Needed: 40,000 a year of a detent that holds a door's turning latch disc at both ends of its 90° travel, against shaking.
- Datum: the disc's axis. The detent acts at x 0, on the +y side.
- The disc has 90° vee notches, bottom at radius 15.3, between horns that reach 17.6. Elsewhere it is 14.3.
- Fixing points: posts of 4 mm at (−50, 21) and 3.6 mm at (−63, 21), and a 3 mm pin at (−36, 23.95).
- Height available: 6.8 mm, between the support ribs and the disc. Over the 4 mm post it is 6.6 mm, up to a ring on the door's cover that keeps the detent on.
- The key that turns the disc has 1.7 N m, mostly needed for the latches; take no more than 0.2.
- No metal or grease. Dried at up to 70 °C.

Without metal, the simplest detent is a plastic leaf with a nose on its end. Acetal is springy and slides well on the disc, and one injection moulding makes leaf, nose and mounting eyes.

The leaf is 2.8 mm thick, 6.3 high and bends over 36 mm: 3 x 2,700 x 11.5 / 36³ = 2 N/mm. Its nose, rounded to 0.8 mm, is placed so that the notch bends it by about 1 mm. That takes up play and keeps 1.8 N on the disc at rest: 2 N, less what the play at the mounting costs (below).

Passing a horn bends it up to 3.1 mm. The force is then 6 N and the strain 1.5 x 2.8 x 3.1 / 36² = 1.0%. At a 17 mm radius, with a 45° flank and some friction, turning it costs around 0.14 N m.

Two eyes fit the posts with 0.05 mm of play all round, and the leaf's root, where it starts to widen, leans on the pin after giving only 0.01 mm. The pin is 27 mm from the far post, so the play costs 0.01 + 36 x 0.06 / 27 = 0.1 mm of bend at the nose; without the pin it would be 0.4 mm. That leaves 0.9 mm, or 1.8 N, of preload. Acetal relaxes under a constant bend, so the preload after hot drying has to be tested.

CAD program (CadQuery, mm):

```python
"""Cam spring. A leaf on two posts, whose nose presses into the cam's notches and holds it square at each stop.

The cam is the latch disc. The origin is on the 4 mm post's axis, at the door's outer face, with z out of the door;
the disc's axis is at x 50, y -21.
"""

import cadquery as cq

RING_R = 17.5
LEAF = 50
LEAF_OFF = 21
LEAF_T = 2.8
NOSE_R, DETENT, PRELOAD = 0.8, 2.2, 1  # its rounded nose is drawn into the cam's notch by the preload
LEAF_AT, LEAF_H, LEAF_ROOT, LEAF_POSTS = 13.3, 6.3, 14, ((0, 4), (-13, 3.6))  # posts: place and diameter
FINE_DRAFT = 0.6


def deep(depth):
    """A workplane behind the door's face, for the door's pieces."""
    return cq.Workplane("XY", origin=(0, 0, -depth))


half, nose = LEAF_T / 2, RING_R - DETENT - LEAF_OFF - PRELOAD - 0.2  # the sharp nose, before rounding and draft
outline = (
    cq.Sketch()
    .polygon([(0, -4.8), (LEAF_ROOT, -half), (LEAF - 2, -half), (LEAF - 1.6, nose + 1.9), (LEAF, nose), (LEAF + 1.6, nose + 1.9),
              (LEAF + 1.6, half), (LEAF_ROOT, half), (0, 4.8), (-13, 3.4), (-13, -3.4), (0, -4.8)])
    .vertices("<Y")
    .fillet(NOSE_R)
    .reset()
    .circle(4.9)
    .push([(LEAF_POSTS[1][0], 0)])
    .circle(3.5)
    .reset()
    .clean()
)
spring = deep(LEAF_AT + LEAF_H).placeSketch(outline).extrude(LEAF_H, taper=FINE_DRAFT)

for x, diameter in LEAF_POSTS:
    spring = spring.cut(
        deep(LEAF_AT + LEAF_H).center(x, 0).circle(diameter / 2 + 0.05).extrude(LEAF_H, taper=FINE_DRAFT)
    )
for x in (-6.8, 6.6):
    spring = spring.cut(
        deep(LEAF_AT + LEAF_H).center(x, 0).slot2D(6, 3).extrude(LEAF_H, taper=FINE_DRAFT)
    )

result = spring
```
